Job: take the torque from a gearhead's shaft to an AT5 belt, 12 mm wide, which turns a 44-tooth pulley at about 1/2.1 of the speed.

Datum: the outer face of a 1 mm guide disc that lies on the shaft's shoulder.
- Shaft: 10 mm, ending 13.5 mm out, with an M4 thread in its end and a 3 × 3 × 10 key centred at 7 mm. The key stands 1.2 mm out of the shaft.
- Belt: 0.1 to 12.1 mm. Its back lies 0.89 mm outside the pitch line.
- End washer: 16 mm across.
- The gearhead's bolts stand round the shaft and go in from outside with the belt on. Belt and pulley together must stay within 18 mm of its axis.

The shaft turns at up to 400 rpm, both ways, with up to 6 N m in a knock. Quantity: 200 a year.

The ratio points to 21 teeth, and the bolts allow no more. The pitch radius is 5 × 21 / 2π = 16.7 mm and the belt's back 17.6, inside the 18 mm. With 22 teeth the back would be at 18.4, in the way of the bolts as they go in.

The body is turned from aluminium 6061-T6 and hobbed, 32.2 mm over the tips. These are rounded to 0.6 mm, so that they clear the radius at the root of the belt's teeth.

It is 14 mm wide, with teeth over the whole width. That covers the belt and ends 0.5 mm beyond the shaft, so the end washer clamps the pulley against the guide disc.

The 10.02 mm bore slides on by hand. A broached keyway carries the torque: 6 N m / 5 mm / (7 × 1.2 mm) = 143 MPa on the key's straight flank. That is high but below the alloy's yield, and the clamped faces help.

The model, in CadQuery:

```python
"""Small pulley."""

from math import acos, cos, degrees, pi, radians, sin, tan
import cadquery as cq

EDGE = 0.3  # the cut of each gap runs this far past the tips
LEAD_IN = 0.5  # chamfer of whatever is pushed in
BELT_PITCH = 5
BELT_CORD = 0.61
SMALL_TEETH = 21
GAP_W, GAP_DEPTH = 3.8, 1.25  # the AT5 groove
TIP_ROUND = 0.6  # of the pulleys' teeth: clears the radius at the root of the AT5 belt's teeth
HOB_MODULE, FLANK_ANGLE = 1.5, 20  # its flanks are involutes of a stock hob
SMALL_W = 14
SMALL_BORE = 10.02
OUTPUT_D = 10
OUTPUT_KEY_W = 3
OUTPUT_KEYWAY_TOP = OUTPUT_D / 2 + 1.4


def polar(radius, angle, centre=(0, 0)):
    return (centre[0] + radius * cos(radians(angle)), centre[1] + radius * sin(radians(angle)))


def pulley_diameter(teeth):
    return BELT_PITCH * teeth / pi - 2 * BELT_CORD


def gap_angle(teeth, radius):
    """Half of what a gap spans at this radius, in radians."""
    rim, base = pulley_diameter(teeth) / 2, HOB_MODULE * teeth / 2 * cos(radians(FLANK_ANGLE))
    here, top = (acos(min(base / r, 1)) for r in (radius, rim))
    return GAP_W / (2 * rim) + tan(here) - here - tan(top) + top


def tooth_gap(teeth):
    """One hobbed gap, on +x."""
    root = pulley_diameter(teeth) / 2 - GAP_DEPTH
    rim = root + GAP_DEPTH + EDGE

    def flank(radius, side):
        return polar(radius, side * degrees(gap_angle(teeth, radius)))

    return (
        cq.Workplane("XY")
        .moveTo(*flank(root, -1))
        .threePointArc(flank((root + rim) / 2, -1), flank(rim, -1))
        .lineTo(*flank(rim, 1))
        .threePointArc(flank((root + rim) / 2, 1), flank(root, 1))
        .threePointArc((root, 0), flank(root, -1))
        .close()
        .val()
    )


def toothed_outline(teeth):
    """A pulley's outline, with a gap on +x."""
    tip = pulley_diameter(teeth) / 2
    return (
        cq.Sketch()
        .circle(tip)
        .parray(0, 0, 360, teeth)
        .face(tooth_gap(teeth), mode="s")
        .reset()
        .vertices()
        .filter(lambda v: v.Center().Length > tip - 0.01)
        .fillet(TIP_ROUND)
        .reset()
    )


bore = SMALL_BORE / 2
bore_cut = (
    cq.Workplane("XZ")
    .polyline([(0, 0), (bore + LEAD_IN, 0), (bore, LEAD_IN), (bore, SMALL_W), (0, SMALL_W)])
    .close()
    .revolve(360, (0, 0), (0, 1))
)
keyway = cq.Workplane("XY").box(OUTPUT_KEY_W, OUTPUT_KEYWAY_TOP, SMALL_W, centered=(True, False, False))

result = (
    cq.Workplane("XY")
    .placeSketch(toothed_outline(SMALL_TEETH))
    .extrude(SMALL_W)
    .cut(bore_cut)
    .cut(keyway)
)
```
